- In a vibratory bowl a track climbs away from the floor's outer lane. This part keeps brackets from wedging in the narrow space between the two.
- The brackets measure 40 × 17 × 14 mm, in 1.6 mm sheet.
- Datum: bowl axis; heights above the bench; angles anticlockwise from above. Feed is clockwise.
- Lane: inner edge at radius 165.3, height 279.4, level.
- Track: inner edge at radius 165.5. The gap under it opens from nothing at -18° by 0.27 mm a degree, up to -100°. Both surfaces fall 7° towards the wall.
- The track's inner edge is otherwise unsupported here.
- Shaken ±0.35 mm here (±0.41 mm at the wall) at 95 Hz, with part of a 5 kg heap pushing outward.
- Neighbours are stainless 304, welded.
- Yearly need: 120.

A bracket lying on the lane jams where the gap is thicker than its sheet and lower than its body. The riser closes that stretch with a little to spare. It starts at -23°, where the gap is 1.3 mm and a 1.6 mm edge can't enter. It ends at -92°, where the gap is 19.7 mm and a bracket on its side, 17 mm high, slides in and out freely.

So it is a curved wedge about 200 mm long, 1.0 mm high at one end and 19.4 at the other. The lower edge is level, for the lane, and the upper edge follows the climbing track.

Its inner face lies at radius 165.34, within 0.2 mm of both strips' edges, so the heap slides past an almost smooth face. Welded to both, it also props the track's inner edge.

Laser cutting gives the sloping edge at no extra cost, and rolling gives the curve. The 1.9 mm stainless 304 welds to its neighbours without a change of metal.

CAD program (CadQuery, mm):

```python
"""Track riser. Closes the wedge under the pick-up, the track's first stretch, where parts would jam.

Drawn with its start on +x and its lower edge at z = 0; in the bowl it is turned to -23 degrees and raised to 279.4.
"""

import math
import cadquery as cq

SHEET = 1.9
ROOT_GAP = 0.05
WALL_IN = 197.1
FLOOR_Z = 275.5
TRACK_R, TRACK_W, TRACK_PITCH, TRACK_BANK = WALL_IN - ROOT_GAP, 32, 55, 7
PICK_UP_START, PICK_UP_PITCH, PICK_UP_Z = -10, 96, FLOOR_Z - 0.3
RISER_START, RISER_SWEEP = -23, 69


def polar(r, angle):
    return (r * math.cos(math.radians(angle)), r * math.sin(math.radians(angle)))


def top(r, z):
    """Height at a radius of a banked face whose outer edge is at z."""
    return z + (TRACK_R - r) * math.tan(math.radians(TRACK_BANK))


def pick_up_underside(r, angle):
    z = PICK_UP_Z + PICK_UP_PITCH * (PICK_UP_START - angle) / 360
    return top(r, z) - SHEET / math.cos(math.radians(TRACK_BANK))


RISER_R = TRACK_R - TRACK_W * math.cos(math.radians(TRACK_BANK)) + ROOT_GAP
RISER_Z = top(RISER_R, FLOOR_Z)


def sector(inner, outer, start, end):
    """Part of a ring."""
    middle = (start + end) / 2
    return (
        cq.Workplane("XY")
        .moveTo(*polar(inner, start))
        .threePointArc(polar(inner, middle), polar(inner, end))
        .lineTo(*polar(outer, end))
        .threePointArc(polar(outer, middle), polar(outer, start))
        .close()
    )


def climb(section, r, sweep_angle, pitch):
    """Sweeps a section in the xz plane clockwise round the axis, rising by the pitch."""
    path = cq.Wire.makeHelix(pitch, pitch * sweep_angle / 360, r, lefthand=True)
    return section.sweep(cq.Workplane(obj=path), isFrenet=True)


low = pick_up_underside(RISER_R + SHEET, RISER_START + 1) - RISER_Z
section = (
    cq.Workplane("XZ")
    .moveTo(RISER_R, low + TRACK_PITCH / 4)
    .rect(4 * SHEET, TRACK_PITCH / 2)
)
above = climb(section, RISER_R, RISER_SWEEP + 2, PICK_UP_PITCH).rotate((0, 0, 0), (0, 0, 1), 1)

riser = sector(RISER_R, RISER_R + SHEET, 0, -RISER_SWEEP).extrude(TRACK_PITCH / 2).cut(above)

result = riser
```
